A palletizing robot stands on a cabinet. This part closes the top of the cabinet's inner frame and takes the arm's whole load. Datum: the arm's vertical axis, x along the cabinet.

- Below: four upright 50 mm square steel tubes, centred at x ±125, y ±150.
- Above: a 2 mm cabinet deck, then the arm's foot, 156 mm square and 10 mm thick. Eight M8 screws come from above at (±65, ±45) and (±45, ±65), and two 8 mm locating pins at (0, ±65).
- The deck itself is held by M6 screws at (0, ±125).
- A sudden stop puts 605 N m through the foot, tilting or twisting.
- The arm must stand flat and return to its place after removal.
- Room: x ±165, y ±195. The cabinet's case is lowered over the finished frame, and the opening in its plinth is 390 mm wide.
- Dry indoor air; 100 a year.

The part has to join four uprights to one arm foot and stay flat, so a single thick plate is enough. I laser-cut it from S235, which welds to the steel tubes. At 320 × 370 mm it reaches 10 mm past the tubes on every side, which leaves room for the weld.

Thickness is 20 mm. When the arm tilts, a pair of tubes reacts with 605 / 0.3 = 2.0 kN, 85 mm from the foot's outer row of holes. Even if only the foot's width works there, less its three holes, the plate sees 2,017 × 85 / 8,800 = 19 MPa, so strength is no issue. The thickness gives stiffness and deep M8 threads, and no nuts have to be held below.

Welding pulls a plate out of flat. The top is therefore faced, and the threads and the two 8 mm pin holes are finished, only once the frame is welded. The two M6 threads for the deck lie outside the foot.

The part in CadQuery (millimetres):

```python
"""Top plate."""

import cadquery as cq

TOP_PLATE = (320, 370, 20)
POST_SCREWS = [(x * i, y * j) for x, y in ((65, 45), (45, 65)) for i in (-1, 1) for j in (-1, 1)]
POST_DOWEL = 8
POST_DOWELS = [(0, -65), (0, 65)]
DECK_SCREWS = [(0, -125), (0, 125)]

plate = (
    cq.Workplane("XY")
    .box(*TOP_PLATE, centered=(True, True, False))
    .edges("|Z")
    .fillet(10)
)
top = cq.Workplane("XY", origin=(0, 0, TOP_PLATE[2]))
plate = plate.cut(top.pushPoints(POST_SCREWS).circle(8 / 2).extrude(-TOP_PLATE[2]))
plate = plate.cut(top.pushPoints(POST_DOWELS).circle(POST_DOWEL / 2).extrude(-TOP_PLATE[2]))
plate = plate.cut(top.pushPoints(DECK_SCREWS).circle(6 / 2).extrude(-TOP_PLATE[2]))

result = plate
```
